A hollow-shaft worm gearbox hangs on a conveyor's drive shaft and must be kept from turning with it. Its side face has a 95 mm spigot, 3 mm high, and M8 threads 18 mm deep on a 115 mm circle, every 45°. Measured from the shaft's axis, a rubber buffer sits 165 mm along and 26 mm up, on the side away from the gearbox. It has a steel sleeve 16 mm in diameter and 20 mm long for an M10 bolt, and rides in a fixed horizontal slot, so it only pushes up or down. The torque reaches 265 N·m in either direction. Between the gearbox face and the shaft bearing's shelf there is 19 mm for the part and its bolt heads. The surroundings are oily and wet. 300 a year.

The buffer's force is 265 / 0.165 = 1.6 kN, up or down. A flat plate takes it edgeways, with about 10 N/mm² of bending where the arm leaves the hub. The buffer's middle lies 15 mm beside the plate's, which twists the arm with about 20 N/mm². S235, laser cut, is enough.

The buffer's thread sets the thickness. At 10 mm, the M10 bolt has one diameter of thread in the plate, without a nut on the gearbox side. With M8 heads of 5.3 mm the stack is 15.3 mm, inside the 19 mm.

The outline is a 137 mm disc and a 30 mm eye joined by tangents, so the arm is widest where it bends most. A 95.4 mm hole centres the plate on the spigot. Four 8.5 mm holes, at 45° to the horizontal, take the bolts. Only 5.5 mm of steel is left between them and the spigot hole, so they are drilled after cutting.

The model, in build123d:

```python
"""Torque plate. The torque arm. Worm box 075 side face: spigot 95, M8 on a circle of 115."""

from math import acos, atan2, cos, degrees, dist, radians, sin
from build123d import *

M10 = 10
BOX_CIRCLE = 115
BOX_HOLE = 8.5
SPIGOT_HOLE = 95.4
TORQUE_T, TORQUE_RIM, BUFFER_AT = 10, 11, (165, 26)  # the buffer's place is measured from the shaft
BUFFER_D = 30


def toward(point, heading, length):
    return point[0] + length * cos(radians(heading)), point[1] + length * sin(radians(heading))


def bearing(a, b):
    return degrees(atan2(b[1] - a[1], b[0] - a[0]))


BOX_THREADS = [toward((0, 0), turn, BOX_CIRCLE / 2) for turn in range(0, 360, 45)]
BOX_SCREWS = BOX_THREADS[1::2]

hub, eye, heading = BOX_CIRCLE / 2 + TORQUE_RIM, BUFFER_D / 2, bearing((0, 0), BUFFER_AT)
swing = degrees(acos((hub - eye) / dist((0, 0), BUFFER_AT)))
with BuildPart() as plate:
    with BuildSketch(Plane.XZ):
        with BuildLine():
            large = CenterArc((0, 0), hub, heading + swing, 360 - 2 * swing)
            small = CenterArc(BUFFER_AT, eye, heading - swing, 2 * swing)
            Line(large @ 1, small @ 0)
            Line(small @ 1, large @ 0)
        make_face()
        for places, d in (([(0, 0)], SPIGOT_HOLE), (BOX_SCREWS, BOX_HOLE), ([BUFFER_AT], M10)):
            with Locations(places):
                Circle(d / 2, mode=Mode.SUBTRACT)
    extrude(amount=TORQUE_T)

result = plate.part
```
